Both ends of every guide rail in a positioning stage need an end stop that catches the guide block if a limit switch fails. The rail is 20 mm wide and 15.5 mm high, with a waist 15 mm wide between 6.5 and 9 mm above its seat, and the block's lips follow that waist closely. Two M3 threads, 9.5 mm deep, lie in the seat 5 mm beyond the rail's end, 5 mm to either side of its centre line. A shoulder 3 mm high runs along one side, 10 mm from that line. A carriage passes 28 mm above the seat. A stalled drive pushes with 1,300 N, shared by two stops. We need 720 a year.

The stop has to catch a block that is shaped to slide over the rail. A plain rectangle does it: 19.8 mm wide, it fills the rail's waist and overlaps the block's lips by about 2.3 mm a side. On at least 2 × 2.3 × 2.5 = 11.5 mm², 650 N gives no more than 57 MPa. That is easy for 6061-T6, but the block meets the stop with its plastic end, which a full stall may damage.

It is milled from bar, 10 mm long and as high as the rail, 15.5 mm, so it stays well under the carriage. The width leaves 0.1 mm to the shoulder, so the screws alone set its place. Two 3.4 mm holes, 10 mm apart, have counterbores 3.5 mm deep that sink the M3 heads. An M3 × 20 screw then has 12 mm in the stop and 8 mm in the base.

The model, in CadQuery:

```python
"""Rail stop."""

import cadquery as cq

CLEARANCE = {2.5: 2.9, 3: 3.4, 4: 4.5, 5: 5.5, 6: 6.6}
COUNTERBORE = {2.5: 5.2, 3: 6, 4: 8, 5: 9.5, 6: 11}
RAIL_H = 15.5
STOP_L, STOP_W, STOP_BOLTS = 10, 19.8, 10
STOP_SCREW, STOP_SUNK = 3, 3.5


def make_rail_stop():
    return (
        cq.Workplane("XY")
        .box(STOP_L, STOP_W, RAIL_H, centered=(True, True, False))
        .faces(">Z")
        .workplane(origin=(0, 0, RAIL_H))
        .pushPoints([(0, -STOP_BOLTS / 2), (0, STOP_BOLTS / 2)])
        .cboreHole(CLEARANCE[STOP_SCREW], COUNTERBORE[STOP_SCREW], STOP_SUNK)
    )


result = make_rail_stop()
```
